To keep a drone balanced when sensors are added, ballast in its nose must come out in steps of about a third of a kilogram, four steps in all. The ballast sits against the rear face of a flat frame, in a space 30 mm deep, and is reached from below; the backup battery, which closes the space from behind, is taken out first and so makes room for keys and screws. On that face, with the head of the nose leg's M4 screw as datum (7 mm across, 4 mm high, and to be tightened with the ballast in place), two M5 threads lie 26 mm to each side at the same height. A deck is 37 mm above; the body's inner half width is 70 mm at 34 mm up, 62 mm at 3 mm up, 46 mm at 19 mm down and 26 mm at 30 mm down. The limit load is 3.8 g, and 240 steps are needed a year.

Equal plates on two common screws make each step the same and need only one drawing. Steel is dense enough for the short space; aluminium of the same outline would need almost three times the depth. Stainless 304 needs no paint, and a laser cuts the whole shape.

Each plate is 6 mm thick, so four take 24 mm and leave 6 mm for the screw heads. The outline follows the body at half widths of 69, 61, 44 and 22 mm, and its top edge stays 3 mm below the deck. That is about 69 cm² after the holes, or 0.33 kg a plate. The corners are rounded by 5 mm.

Two 5.5 mm holes take the M5 screws. A 9 mm hole between them clears the head of the leg's screw and lets a key through the stack. At 3.8 g all four plates pull with only 50 N.

The part in CadQuery (millimetres):

```python
"""Trim weight. Stacked on the nose frame and reached from below; a key passes through it to the nose leg's screw, whose axis lies at y = 0, z = 275.

x runs through the plate's thickness, z up."""

from math import hypot, sqrt
import cadquery as cq

CLEAR = {2: 2.4, 3: 3.4, 4: 4.5, 5: 5.5, 6: 6.6}  # clearance holes by thread
POD = ((652, 8, 294, 310, 2), (640, 23, 279, 331, 2.1), (610, 44, 258, 365, 2.2), (550, 69, 241, 404, 2.3), (450, 95, 227, 438, 2.5), (300, 114, 222, 462, 2.8),
       (150, 120, 223, 472, 2.9), (0, 121, 224, 474, 3), (-150, 122, 224, 468, 3), (-287, 120, 225, 454, 3))
LIP_WALL = 4.4
FRAME_X = (529, 57, -160)
TRIM_T = 6
TRIM_Z = (245, 256, 278, 309)
TRIM_SCREW_Y = 26
NOSE_PIN_Z = 275


def both(half, centre=0):
    return centre - half, centre + half


def smooth(xs, ys, x):
    """A curve through the given values that never overshoots them."""
    rates = [(d - c) / (b - a) for a, b, c, d in zip(xs, xs[1:], ys, ys[1:])]
    slopes = [rates[0], *(2 * p * q / (p + q) if p * q > 0 else 0 for p, q in zip(rates, rates[1:])), rates[-1]]
    k = min(max(sum(v <= x for v in xs) - 1, 0), len(xs) - 2)
    h = xs[k + 1] - xs[k]
    t = (x - xs[k]) / h
    return (1 + 2 * t) * (1 - t) ** 2 * ys[k] + t * (1 - t) ** 2 * h * slopes[k] + t * t * (3 - 2 * t) * ys[k + 1] + t * t * (t - 1) * h * slopes[k + 1]


def row_at(rows, x, wall=0.0):
    """Half width, bottom, top and fullness of a body at x, a wall's thickness inside its skin. The first row is its round end."""
    run = [sqrt(abs(r[0] - rows[0][0]) + 1) for r in rows]
    way = 1 if rows[-1][0] > rows[0][0] else -1
    here, on = ([smooth(run, [r[i] for r in rows], sqrt(abs(v - rows[0][0]) + 1)) for i in range(1, 5)] for v in (x, x + way))
    return [a + inward * wall * hypot(1, b - a) for a, b, inward in zip(here, on, (-1, 1, -1, 0))]


def beam(rows, x, z, wall=0.0):
    """Half width of a body at a height."""
    half, low, high, n = row_at(rows, x, wall)
    return half * (1 - abs((2 * z - low - high) / (high - low)) ** n) ** (1 / n)


TRIM_SCREWS = [(y, NOSE_PIN_Z) for y in both(TRIM_SCREW_Y)]

edge = [(int(beam(POD, FRAME_X[0], z, LIP_WALL + 1)), z) for z in TRIM_Z]
points = [(-y, z) for y, z in edge[::-1]] + edge
outline = cq.Sketch().polygon(points + points[:1]).vertices().fillet(5)

weight = (
    cq.Workplane("YZ")
    .placeSketch(outline)
    .extrude(TRIM_T)
    .pushPoints(TRIM_SCREWS)
    .circle(CLEAR[5] / 2)
    .cutBlind(TRIM_T)
    .pushPoints([(0, NOSE_PIN_Z)])
    .circle(9 / 2)
    .cutBlind(TRIM_T)
)

result = weight
```
